- Job: drive a gripper's rod with air at up to 7 bar on either side, over 9.8 mm, and steady the rod's rear end.
- Datum: z forward from the rear face, in mm.
- Cylinder: 63 bore, end wall at z 23. From it a boss 30 across reaches back to z 17.3, with a 21 nose to z 16.3.
- Bumper ring, 33 x 22 x 1.5: must meet the boss's shoulder exactly at full stroke and stay put by itself.
- Rod: 15.95 across, enters from the front, ends at z 2; O-ring 15.5 x 1.5 around it.
- M8 screw through the middle, tightened to 12 N m, clamps a stepped holder, whose 45.8 spigot reaches 1.2 into the magnet and bears on the rear face.
- Ring magnet, 56 x 46 x 4, standing 1.2 behind the rear face.
- Two-way seal, 63 x 53 x 3.4.
- 1,200 a year.

Every feature here is round, so the piston is turned from 6061-T6 bar in two chuckings and anodised.

It is 62.9 mm across, with a land on each side of the seal groove; these lands are the rod's rear guide. The whole piston is 11.5 mm long. At full stroke its front face reaches z 21.3, still 1.7 mm short of the end wall, because a 32 mm recess swallows the boss.

The recess floor lies at z 6, which puts the bumper's face at 7.5, 9.8 mm from the shoulder. A 33.2 mm undercut, 1.6 mm wide, holds the bumper's rim.

Between the rod's end and the holder is a 2 mm web. The screw only squeezes it: about 7.5 kN on 117 mm² is 64 MPa. Behind, a 45.8 mm spigot, 2.8 mm high, centres the magnet and leaves 1.2 mm of it standing out.

CAD program (OpenSCAD, mm):

```openscad
// Piston.

$fn = 180;

PISTON_STROKE = 9.8;  // full stroke
LEAD_IN = 0.5;
EDGE_BREAK = 0.3;
BORE_D = 63;
BOSS_Z = 31.8;
ROD_BORE_D = 16;
POCKET_Z = 41;
ROD_L = 24.5;
PISTON_D = BORE_D - 0.1;  // its two lands are the rod's rear guide
PISTON_H = 11.5;
PISTON_WEB = 2;
PISTON_Z = POCKET_Z - ROD_L - PISTON_WEB;
SEAL_GROOVE_D = 53;
SEAL_GROOVE_W = 4.2;
SEAL_GROOVE_Z = 5.1;
BUMPER_SEAT_D = 32;
BUMPER_T = 1.5;
BUMPER_GROOVE_D = 33.2;
BUMPER_GROOVE_W = 1.6;
BUMPER_SEAT_Z = BOSS_Z - PISTON_STROKE - BUMPER_T - PISTON_Z;
CORD_GROOVE_W = 2;
CORD_SPACE = 1.15;
ROD_ORING_Z = (PISTON_WEB + BUMPER_SEAT_Z) / 2;
MAGNET_BORE = 46;
MAGNET_STEP = 2.8;
SPIGOT_D = MAGNET_BORE - 0.2;
BOLT_HOLE_D = 8.4;

r = PISTON_D / 2;
spigot = SPIGOT_D / 2;
seat = BUMPER_SEAT_D / 2;
rod = ROD_BORE_D / 2;
e = EDGE_BREAK;

// Half section, as (radius, height)
module outline() {
    difference() {
        // Magnet step behind; rod seat and bumper recess in front
        polygon([
            [BOLT_HOLE_D / 2, 0],
            [spigot - e, 0],
            [spigot, e],
            [spigot, MAGNET_STEP],
            [r - e, MAGNET_STEP],
            [r, MAGNET_STEP + e],
            [r, PISTON_H - LEAD_IN],
            [r - LEAD_IN, PISTON_H],
            [seat + LEAD_IN, PISTON_H],
            [seat, PISTON_H - LEAD_IN],
            [seat, BUMPER_SEAT_Z],
            [rod + e, BUMPER_SEAT_Z],
            [rod, BUMPER_SEAT_Z - e],
            [rod, PISTON_WEB],
            [BOLT_HOLE_D / 2, PISTON_WEB]
        ]);

        // Seal groove
        translate([SEAL_GROOVE_D / 2, SEAL_GROOVE_Z])
            square([r + 1 - SEAL_GROOVE_D / 2, SEAL_GROOVE_W]);

        // Rod O-ring groove
        translate([0, ROD_ORING_Z - CORD_GROOVE_W / 2])
            square([rod + CORD_SPACE, CORD_GROOVE_W]);

        // Bumper groove
        translate([0, BUMPER_SEAT_Z])
            square([BUMPER_GROOVE_D / 2, BUMPER_GROOVE_W]);
    }
}

rotate_extrude() outline();
```
